Through the middle of a hollow cord spool, this part carries the turn of a release knob down to a cam. Lengths count from its lower end. The cam grips the first 5 mm and is glued there. The spool turns round the part from 5.3 to 31.1 mm and a 1 mm disc sits above it, both with a 4.8 mm bore. The knob grips from 34.3 mm upward and is open at the top about 45 mm up; from 42.3 mm its 2.65 mm slot narrows to a square hole. A 1.4 mm cross pin at 37.9 mm is to hold the knob on. The detent needs 0.17 N m through 60°, and the spool may turn while this part stands still. Sweat and splashes get in from the top. 30 a year; the part should be simple to make on ordinary machines.

The spool runs round it, so the middle must be a smooth, round journal. I saw it from 4.5 mm brass rod, which leaves 0.3 mm of play in the 4.8 mm bores, doesn't rust and cuts freely. It is 44.5 mm long, so it ends just inside the knob's top.

Two flats, 2.5 mm apart, carry the torque at each end: 5 mm long at the cam, and from 34.3 mm up at the knob. At 0.17 N m the flattened section sees about 30 MPa in torsion, little for brass. The last 2.5 mm are milled square, with a 1.5 mm eye.

All flats are cut with the rod upright in a collet, the cam's end first. When the rod is turned over, the finished flats stand in a slotted stop under the collet, which keeps both pairs in line, so that the knob doesn't sit askew. The cross hole is drilled through the flats in a jig.

The model, in CadQuery:

```python
"""Release shaft. Round where it runs in spool and disc; two flats at each end carry the knob's torque."""

import cadquery as cq

PLAY = 0.3
HOUSING_TOP = 26
FOOT_Z = 6.5
WASHER_T = 2
SHAFT_D, SHAFT_W, SHAFT_SQUARE, SHAFT_EYE = 4.5, 2.5, 2.5, 1.5
CAM_Z = 0
CAM_TOP = FOOT_Z - PLAY
CRANK_Z = HOUSING_TOP + WASHER_T + PLAY
CRANK_T = 4
CRANK_TOP = CRANK_Z + CRANK_T
KNOB_Z = CRANK_TOP + PLAY
KNOB_PIN_D = 1.4
KNOB_PIN_H = 6.5
KNOB_RECESS = 2.9
SHAFT_Z, SHAFT_L = CAM_Z + 1.2, 44.5
SHAFT_FOOT, SHAFT_NECK = CAM_TOP - SHAFT_Z, KNOB_Z + KNOB_RECESS - SHAFT_Z
SHAFT_HOLE = KNOB_Z + KNOB_PIN_H - SHAFT_Z

shaft = cq.Workplane("XY").circle(SHAFT_D / 2).extrude(SHAFT_L)
for start, end, turn in ((0, SHAFT_FOOT, 0), (SHAFT_NECK, SHAFT_L, 0), (SHAFT_L - SHAFT_SQUARE, SHAFT_L, 90)):
    flats = (
        cq.Workplane("XY", origin=(0, 0, start))
        .transformed(rotate=(0, 0, turn))
        .rarray(1, SHAFT_W + SHAFT_D, 1, 2)
        .rect(3 * SHAFT_D, SHAFT_D)
        .extrude(end - start)
    )
    shaft = shaft.cut(flats)

shaft = shaft.faces(">Z").workplane(origin=(0, 0, SHAFT_L)).hole(SHAFT_EYE, SHAFT_SQUARE)
pin_hole = cq.Workplane("XZ", origin=(0, 0, SHAFT_HOLE)).circle(KNOB_PIN_D / 2).extrude(SHAFT_W, both=True)
shaft = shaft.cut(pin_hole)

result = shaft
```
